Support the lower end of a suspension spring on a sliding wheel carrier; 600 pieces a year.

The carrier is an upright 15 mm steel plate that can be drilled and reached from behind. The spring's axis is vertical, 26 mm out from the plate's face. The spring is 44 mm outside and must not wander. A fixed rod runs down through it, 16 mm thick at your part. Higher up the rod steps out to 24 mm, and this step must stop the carrier's upward travel by meeting your part level with the spring's lower end.

At that stop, spring and step together press down with up to 1,330 N. A tyre turns 55 mm out from the plate's face. At the bottom of the travel, 19 mm remains between the spring's lower end and a fixed block below. Floor dirt and damp reach it.

Space below is tight: only 19 mm under the spring's end. A 20 mm S235 block with the spring sunk 3 mm into its top leaves 17 mm below, so it clears the fixed block by 2 mm.

The pocket is 45 mm wide for the 44 mm spring and keeps it in place. A 19 mm hole lets the 16 mm rod pass with 1.5 mm all round, yet stops the rod's 24 mm step. The step lands on the pocket's floor over 169 mm², so 1,330 N presses with only 8 MPa.

The outline is laser-cut, 50 mm wide, and reaches 51 mm out, 4 mm short of the tyre. Large radii take off its outer corners. Pocket and threads are then machined.

Two M8 screws from behind the plate hold the heel. The moment is 1,330 × 26 = 35 N m; over the 10 mm from screw to edge that is about 1.7 kN each. They stand 32 mm apart to pass either side of the rod's hole. The block is zinc-plated.

The part in FreeCAD (millimetres):

```python
"""Spring seat."""

import math

import FreeCAD as App
import Part
from FreeCAD import Vector

SPINE = 122  # from the vehicle's middle plane, as is ROD_Y; the base of the carrier's slide starts here
BASE_T = 14
TRACK_DEEP = 2
RUNNER_H = 30
CARRIER_T = 15
LUG_T, LUG_TAP, LUG_DRILL = 20, 17, 21  # the block's thickness; depths of thread and drilled hole
SEAT_W = 50
SEAT_BOLT = 16
SEAT_HOLE = 19
SEAT_POCKET = 3
ROD_Y = 205
SPRING_D = 44
SPRING_PLAY = 1
GUIDE_AT = SPINE + BASE_T - TRACK_DEEP
CARRIER_IN = GUIDE_AT + RUNNER_H
CARRIER_OUT = CARRIER_IN + CARRIER_T

SEAT_REACH = ROD_Y - CARRIER_OUT


def lug_outline(width, reach, nose):
    """The rod is at the origin, and the heel at y = reach."""
    x = width / 2
    r = nose - 4
    d = r * math.sqrt(0.5)
    heel_left, heel_right = Vector(-x, reach, 0), Vector(x, reach, 0)
    left, right = Vector(-x, r - nose, 0), Vector(x, r - nose, 0)
    nose_left, nose_right = Vector(r - x, -nose, 0), Vector(x - r, -nose, 0)
    edges = [
        Part.LineSegment(heel_left, left).toShape(),
        Part.Arc(left, Vector(r - x - d, r - nose - d, 0), nose_left).toShape(),
        Part.LineSegment(nose_left, nose_right).toShape(),
        Part.Arc(nose_right, Vector(x - r + d, r - nose - d, 0), right).toShape(),
        Part.LineSegment(right, heel_right).toShape(),
        Part.LineSegment(heel_right, heel_left).toShape(),
    ]
    return Part.Face(Part.Wire(edges))


def lug(width, reach, nose, bolt, hole):
    """A block that two M8 screws draw against a plate."""
    block = lug_outline(width, reach, nose).extrude(Vector(0, 0, LUG_T))
    block.translate(Vector(0, 0, -LUG_T / 2))
    block = block.cut(Part.makeCylinder(hole / 2, LUG_T, Vector(0, 0, -LUG_T / 2)))
    for size, depth in ((8, LUG_TAP), (6.8, LUG_DRILL)):
        for x in (-bolt, bolt):
            block = block.cut(Part.makeCylinder(size / 2, depth, Vector(x, reach, 0), Vector(0, -1, 0)))
    return block


seat = lug(SEAT_W, SEAT_REACH, SEAT_W / 2, SEAT_BOLT, SEAT_HOLE)
seat = seat.cut(
    Part.makeCylinder((SPRING_D + SPRING_PLAY) / 2, SEAT_POCKET, Vector(0, 0, LUG_T / 2 - SEAT_POCKET))
)

result = seat
Part.show(result)
```
